- Carries one end of a toy gearbox's output shaft in the side wall. Both ends use the same piece: 400,000 a year.
- Datum: the sleeve's thrust plane, 0.2 mm inside the wall's inner face; outward is positive.
- Wall: 4.4 mm thick, with a bore of 6.7 mm at its inner face tapering to 6.6 mm outside.
- Shaft: steel hexagon, 2.5 mm across flats, ending at +3.1 mm. It must be gripped without glue.
- At one end a gear's 5.6 mm hub turns with the shaft and ends at −6.1 mm. The sleeve must stop it there, with 0.2 mm of play.
- Load about 5 N sideways at 31 rpm, dry.
- Legs move past beyond +18 mm.

A bare hexagon cannot run in a round hole, so this sleeve gives it a round journal. Load is low: 5 N / (6.5 × 4.4 mm) = 0.17 MPa at 31 rpm. Moulded ABS will do, without a bought bushing.

The journal starts at 6.5 mm and narrows outward by the draft, as the wall's bore does, so play stays near 0.2 mm. A 7.6 mm collar, 1.5 mm thick, stops it from passing outward through the wall.

Inward, a 5.6 mm hub runs to −5.9 mm and forms the gear's end stop. Its hexagon socket has draft near the mouth, then a plain 3 mm seat where crush ribs grip the shaft. The socket ends 0.2 mm beyond the shaft, so a long shaft does not hold the sleeve off.

The outer end stands at +10.6 mm and has a 4 mm socket, 6 mm deep.

The part in build123d (millimetres):

```python
"""Output sleeve. Its collar's thrust face lies on z = 0."""

import math
from build123d import *

DRAFT = 0.6
LEAD = 0.3  # lead-in of pegs and bores
BORE = 4
CRUSH, RIB_L, RIB_RAMP, RIB_H, RIB_LAND = 0.15, 1.2, 0.6, 0.3, 0.15
GRIP = 3  # length of a seat that grips, which has no draft
SNUG = 0.1  # play of a snapped pin
PLAY = 0.2  # play of a running pin
SIDE_X = 26.5
SIDE_RIM = 4.4
OUTPUT_HEX = 2.5
OUTPUT_SHAFT_L = 50
SLEEVE_X, SLEEVE_END, SLEEVE_D, SLEEVE_HUB, SLEEVE_COLLAR, SLEEVE_COLLAR_T, SLEEVE_SOCKET = 16, 32.5, 6.5, 5.6, 7.6, 1.5, 6
UP = (Align.CENTER, Align.CENTER, Align.MIN)
DOWN = (Align.CENTER, Align.CENTER, Align.MAX)
CUT = Mode.SUBTRACT
SLOPE = math.tan(math.radians(DRAFT))


def polar(radius, angle, at=(0, 0)):
    return at[0] + radius * math.cos(math.radians(angle)), at[1] + radius * math.sin(math.radians(angle))


def drafted(sketch, start, end, mode=Mode.ADD, angle=DRAFT):
    """Extrudes a sketch from the height start to the height end, narrowing by the draft."""
    way = math.copysign(1, end - start)
    for face in sketch.faces():
        prism = Solid.extrude(face.moved(Pos(0, 0, start)), (0, 0, end - start))
        walls = [wall for wall in prism.faces() if abs(wall.normal_at().Z) < 0.5]
        add(prism.draft(walls, Plane((0, 0, start), z_dir=(0, 0, way)), angle), mode=mode)


def post(places, d, start, end, mode=Mode.ADD, angle=DRAFT):
    """Round bosses, or pockets, with draft."""
    with Locations(*[Pos(x, y, start) * Rot(0 if end > start else 180, 0, 0) for x, y in places]):
        Cone(d / 2, d / 2 - abs(end - start) * math.tan(math.radians(angle)), abs(end - start), align=UP, mode=mode)


def ribs(size, start, end, count=3, inward=False, place=Location()):
    """Crush ribs that grip a mate of that size, on a peg or inward in a socket. They stand from the height start to end, and run out in a ramp."""
    out = -1 if inward else 1
    crest, tail = (size + out * CRUSH) / 2, end + math.copysign(RIB_RAMP, end - start)
    root, half = crest - out * RIB_H, RIB_H + RIB_LAND / 2
    with BuildPart(mode=Mode.PRIVATE) as ribbed:
        with BuildSketch() as section:
            with PolarLocations(0, count, 90):
                add(outline([(root, -half), (crest + out * RIB_LAND / 2, 0), (root, half)][::out]))
        straight(section.sketch, start, tail)
        turned([(root, start), (crest, start), (crest, end), (root, tail)], mode=Mode.INTERSECT)
    add(ribbed.part.moved(place))


def funnel(places, d, z, way, lead=LEAD):
    """Lead-in at the mouth of a bore that runs from z up (way 1) or down (-1)."""
    with Locations(*[Pos(x, y, z) * Rot(0 if way > 0 else 180, 0, 0) for x, y in places]):
        Cone(d / 2 + lead, d / 2 - LEAD, lead + LEAD, align=UP, mode=CUT)


def socket(flats, mouth, end, key=0, spare=0):
    """A hexagon socket: draft from its mouth, then a plain seat with crush ribs. The shaft stops so much short of its end."""
    way = math.copysign(1, end - mouth)
    seat = end - way * GRIP
    drafted(hexagon(flats + SNUG + 2 * abs(seat - mouth) * SLOPE, key), mouth, seat, CUT)
    straight(hexagon(flats + SNUG, key), seat, end, CUT)
    ribs(flats, end, end - way * (RIB_L + spare), inward=True)
    funnel([(0, 0)], flats + 2 * LEAD, mouth, way)


def rim_at(builder, z):
    """The outer edges of the flat faces at the height z."""
    return [e for f in builder.faces().filter_by(Plane.XY) if abs(f.center().Z - z) < 1e-4 for e in f.outer_wire().edges()]


def outline(points, corner=0):
    with BuildSketch(mode=Mode.PRIVATE) as shape:
        Polygon(*points, align=None)
        if corner:
            fillet(shape.vertices(), corner)
    return shape.sketch


def hexagon(flats, key=0):
    """Its corner on -x is cut back by key."""
    corners = [polar(flats / math.sqrt(3), 60 * k) for k in range(6)]
    if key:
        corners[3:4] = [(corners[3][0] + key, side * key * math.sqrt(3)) for side in (1, -1)]
    return outline(corners)


def straight(sketch, start, end, mode=Mode.ADD):
    extrude(sketch.moved(Pos(0, 0, start)), abs(end - start), dir=(0, 0, math.copysign(1, end - start)), mode=mode)


def turned(profile, axis=Axis.Z, mode=Mode.ADD):
    """Revolves (along, radius) points about x, or (radius, height) points about z."""
    section = outline(profile)
    revolve((section if axis == Axis.X else section.moved(Plane.XZ.location)).faces(), axis, mode=mode)


thrust = SIDE_X - SIDE_RIM - PLAY
end, inner = SLEEVE_END - thrust, SLEEVE_X - thrust
with BuildPart() as sleeve:
    Cylinder(SLEEVE_COLLAR / 2, SLEEVE_COLLAR_T, align=DOWN)
    post([(0, 0)], SLEEVE_D, 0, end)
    chamfer(rim_at(sleeve, end), LEAD)
    post([(0, 0)], SLEEVE_HUB, -SLEEVE_COLLAR_T, inner)
    post([(0, 0)], BORE, end, end - SLEEVE_SOCKET, CUT)
    socket(OUTPUT_HEX, inner, OUTPUT_SHAFT_L / 2 + PLAY - thrust, spare=PLAY)

result = sleeve.part
```
